- Closes the outer end of a bearing housing at the shoulder of a concrete printing robot, and limits how far the bearing can float.
- Datum: the housing's seat face, which lies in a round recess 196 across and 16 deep.
- Inward from the seat runs a 140 bore. The bearing's outer ring, 140 across, has its outer face 5 inside the seat; it must be free to move 0.5 outward.
- The shaft's end is level with the bearing and turns, so nothing may touch it or the inner ring.
- Six M8 threads on a 162 circle.
- No steady thrust, since the arm is located at its other side. Grease inside; mortar splashes and washing water outside.
- 200 a year.

With no thrust to carry, this is a light round lid. I turn it from 6061 aluminium, drill it and paint it; a casting pattern would save little on so simple a shape.

A rim 4.5 high and 139.96 across enters the 140 bore and centres the cap. It ends 0.5 short of the bearing, which is the float asked for. The rim is bored to 126, so it can only meet the outer ring, and the shaft's end keeps 5 of air.

The flange is 184 across, which leaves 6 all round in the recess, and 8 thick under the screw heads. An M8 × 20 screw then has 12 in the iron. The flat face inside the screws is bedded on sealant. The middle is solid and rises in steps to 34. Chamfers on the rim and on the flange's edge help it in and spare hands.

The model, in OpenSCAD:

```openscad
// Support cap.

$fn = 240;

CLEARANCE = 9;  // M8
LEAD_IN = 0.8;
SLIP = 0.04;
END_FLOAT = 0.5;

CAP_BOLTS = 6;
CAP_BOLTS_D = 162;

flange_d = 184;
flange_t = 8;
spigot_r = 70 - SLIP / 2;
spigot_end = END_FLOAT - 5;
eps = 1;

// (radius, level) corners, with lead-in chamfers on the spigot and the flange
SUPPORT_CAP = [
    [0, 0],
    [63, 0],
    [63, spigot_end],
    [spigot_r - LEAD_IN, spigot_end],
    [spigot_r, spigot_end + LEAD_IN],
    [spigot_r, 0],
    [flange_d / 2, 0],
    [flange_d / 2, flange_t - LEAD_IN],
    [flange_d / 2 - LEAD_IN, flange_t],
    [66, flange_t],
    [62, 20],
    [46, 20],
    [43, 28],
    [24, 28],
    [22, 34],
    [0, 34]
];

module bolt_holes() {
    for (k = [0 : CAP_BOLTS - 1])
        rotate([0, 0, 360 * k / CAP_BOLTS])
            translate([CAP_BOLTS_D / 2, 0, -eps])
                cylinder(d = CLEARANCE, h = flange_t + 2 * eps);
}

difference() {
    rotate_extrude() polygon(SUPPORT_CAP);
    bolt_holes();
}
```
